The rod of this gas spring takes the thrust to an end joint and carries the piston. Its outer seat is the datum.

- At zero, a plastic socket bears on the rod. It has an M5 x 0.8 hole tapped 12.7 mm deep from there, in a recess 7.6 mm wide.
- The rod slides in a 6.12 mm guide and a rubber lip of 5.5 mm free bore. The lip goes on from the piston end.
- At 85.2 mm a stack begins: washer 1.2 mm, zinc piston 3.6 mm, washer 1.2 mm, all with 4 mm holes. It must be held for good. Behind it, 2.3 mm remain to the end cap at full stroke.

Thrust is up to 172 N. At the open stop the stack holds the rod back against 132 N, plus a lid's momentum. Expect damp air, 20,000 strokes and 100,000 pieces a year.

The lip needs a hard, smooth surface that doesn't rust. The rod is C45, turned at both ends, ground to 5.96 mm, hard-chromed 20 µm thick and polished, which makes 6 mm.

The outer end is M5 and 11.5 mm long, 1.2 mm short of the tapping's end. A relief of 3.8 x 1.2 mm lets the socket seat on a square shoulder. That shoulder is only 8.6 mm², so thrust alone puts 20 MPa on the plastic.

At the piston end the rod tapers by 0.3 mm a side over 1 mm, to 5.4 mm. This is under the lip's 5.5 mm, so the lip slides on uncut. A 3.9 mm spigot takes the stack, and its end is riveted over into a domed head 6 mm wide and 1.3 mm high, within the 2.3 mm available. A rivet can't work loose as a nut can. The 132 N shears about 11 mm² of the head at 12 MPa, which leaves plenty for the lid's momentum.

CAD program (CadQuery, mm):

```python
"""Piston rod. Along z from the outer shoulder, which is square and seats the socket. Before riveting, the head is a longer spigot."""

from math import sqrt
import cadquery as cq

TUBE_D = 15
WALL = 1
DIMPLE_AT = 15.5
DIMPLE_R = 2
DIMPLE_DEPTH = 0.8
DIMPLE_CENTRE = TUBE_D / 2 - DIMPLE_DEPTH + DIMPLE_R
THREAD_D = 5
THREAD_L = 11.5
TIP_CHAMFER = 0.6
ROD_D, ROD_OUT = 6, 67.5
RELIEF_D, RELIEF_W = 3.8, 1.2
SEAL_LEAD, SEAL_LEAD_L = 0.3, 1  # at the spigot's end, where the seal goes on
SPIGOT_D = 3.9
RIVET_D, RIVET_RIM, RIVET_H = 6, 0.4, 1.3
WASHER_T = 1.2
NOTCHED_D = 12.4
PISTON_L = 3.6
RECESS_DEPTH = 0.5


def dimple_reach(d):
    """How far from the dimples' plane a disc of diameter d meets them."""
    return sqrt((DIMPLE_R + WALL) ** 2 - (DIMPLE_CENTRE - d / 2) ** 2)


SHOULDER_AT = DIMPLE_AT + dimple_reach(NOTCHED_D)
SPIGOT_L = PISTON_L + 2 * WASHER_T
ROD_L = RECESS_DEPTH + ROD_OUT + SHOULDER_AT  # shoulder to shoulder

riveted = True

r, spigot, head_at = ROD_D / 2, SPIGOT_D / 2, ROD_L + SPIGOT_L

dome_h = RIVET_H - RIVET_RIM
dome_r = ((RIVET_D / 2) ** 2 + dome_h ** 2) / (2 * dome_h)
dome_mid = (RIVET_D / 4, head_at + RIVET_H - dome_r + sqrt(dome_r ** 2 - (RIVET_D / 4) ** 2))
head = (
    cq.Workplane("XZ")
    .moveTo(0, head_at)
    .lineTo(RIVET_D / 2, head_at)
    .lineTo(RIVET_D / 2, head_at + RIVET_RIM)
    .threePointArc(dome_mid, (0, head_at + RIVET_H))
    .close()
    .revolve(360, (0, 0), (0, 1))
)

rod = (
    cq.Workplane("XZ")
    .polyline([
        (0, -THREAD_L), (THREAD_D / 2 - TIP_CHAMFER, -THREAD_L), (THREAD_D / 2, -THREAD_L + TIP_CHAMFER),
        (THREAD_D / 2, -RELIEF_W), (RELIEF_D / 2, -RELIEF_W), (RELIEF_D / 2, 0),
        (r, 0), (r, ROD_L - SEAL_LEAD_L), (r - SEAL_LEAD, ROD_L), (spigot, ROD_L), (spigot, head_at), (0, head_at),
    ])
    .close()
    .revolve(360, (0, 0), (0, 1))
)
if riveted:
    rod = rod.union(head)
else:
    end = rod.faces(">Z")
    rod = end.workplane().circle(spigot).extrude(head.val().Volume() / end.val().Area())

result = rod
```
